Two wheels on one side of a skate must turn the same way. Your gear sits between their gears and passes torque from one to the other.

Both wheel gears have 32 teeth, module 3, 20° pressure angle, profile shift −0.3 and a 32 face. Their axes are 168 apart, and your axis lies midway on the line between them. There you have a fixed pin with a 40 × 50 × 30 needle bearing. Plate and cover leave 36 between them, and a 1.5 thick bronze washer, 60 across, lies against each.

At peak each mesh carries 13 kN tangentially, in both directions of travel, at about 25 rpm. It runs in grease. Quantity: 600 a year.

At 84 between centres and module 3 the two gears together have 56 teeth, so this one has 24. A shift of +0.3 cancels the wheel gears' −0.3 and keeps the standard centre distance.

I make it 32.5 wide. The washers leave 33, so it has 0.5 of end play and covers the full 32 of its partners.

Every tooth is loaded on both flanks in each turn, and 13 kN on the 32 of face in mesh is 406 N per millimetre. That calls for case-hardened 16MnCr5. The blank is turned, hobbed, hardened, and then ground in the bore.

The bore is 49.97, a 0.03 press on the needle bearing's outer ring, with 0.5 lead-ins at both ends. The root diameter is 66.3, so 8 of solid rim remains round the bearing. The sides are plain, because the washers run on them.

The part in CadQuery (millimetres):

```python
"""Idler."""

from math import acos, atan2, cos, hypot, pi, radians, sin, tan
import cadquery as cq

LEAD = 0.5  # lead-in chamfer at both ends of the bore
MODULE, PRESSURE, BACKLASH, SHIFT = 3, 20, 0.12, 0.3  # the idler is shifted out by as much as the wheel gears are shifted in
IDLER_TEETH = 24
IDLER_W = 32.5
PRESS = 0.03
NEEDLE_D = 50


def gear_outline(teeth, shift):
    """Hobbed spur gear with a tooth on the x axis: involute flanks, and the roots that the hob's rounded tip leaves."""
    alpha, pitch = radians(PRESSURE), MODULE * teeth / 2
    base, tip, nose = pitch * cos(alpha), pitch + (1 + shift) * MODULE, 0.3 * MODULE
    half = (pi * MODULE / 2 - BACKLASH) / 2 + shift * MODULE * tan(alpha)
    sunk = (1.25 - shift) * MODULE - nose
    side = half + sunk * tan(alpha) + nose / cos(alpha)
    fillet_points = []
    for k in range(6):
        lean = (pi / 2 - alpha) * k / 5
        rolled = sunk * tan(lean)
        x, y = pitch - sunk - nose * cos(lean), -rolled - nose * sin(lean)
        fillet_points.append((hypot(x, y), atan2(y, x) + (side + rolled) / pitch))
    start = fillet_points[-1][0]
    radii = [start + (tip - start) * (k / 5) ** 1.5 for k in range(6)]
    flank_points = [fillet_points[-1]] + [(r, half / pitch + tan(alpha) - alpha - tan(acos(base / r)) + acos(base / r)) for r in radii[1:]]
    root, edge = fillet_points[0]
    gear = cq.Workplane("XY").moveTo(root * cos(edge), -root * sin(edge))
    for k in range(teeth):
        def at(r, angle, way=1):
            return r * cos(2 * pi * k / teeth + way * angle), r * sin(2 * pi * k / teeth + way * angle)
        gear = (
            gear
            .spline([at(r, a, -1) for r, a in fillet_points[1:]], includeCurrent=True)
            .spline([at(r, a, -1) for r, a in flank_points[1:]], includeCurrent=True)
            .threePointArc(at(tip, 0), at(*flank_points[-1]))
            .spline([at(r, a) for r, a in flank_points[-2::-1]], includeCurrent=True)
            .spline([at(r, a) for r, a in fillet_points[-2::-1]], includeCurrent=True)
            .threePointArc(at(root, pi / teeth), at(root, 2 * pi / teeth - edge))
        )
    return gear.close()


def bore_out(body, points):
    """Cuts a turned bore, given as (radius, z) from one end to the other."""
    section = cq.Workplane("XZ").polyline([(0, points[0][1]), *points, (0, points[-1][1])]).close()
    return body.cut(section.revolve(360, (0, 0, 0), (0, 1, 0)))


bore = (NEEDLE_D - PRESS) / 2
idler = gear_outline(IDLER_TEETH, SHIFT).extrude(IDLER_W)
idler = bore_out(idler, [(bore + LEAD, 0), (bore, LEAD), (bore, IDLER_W - LEAD), (bore + LEAD, IDLER_W)])

result = idler
```
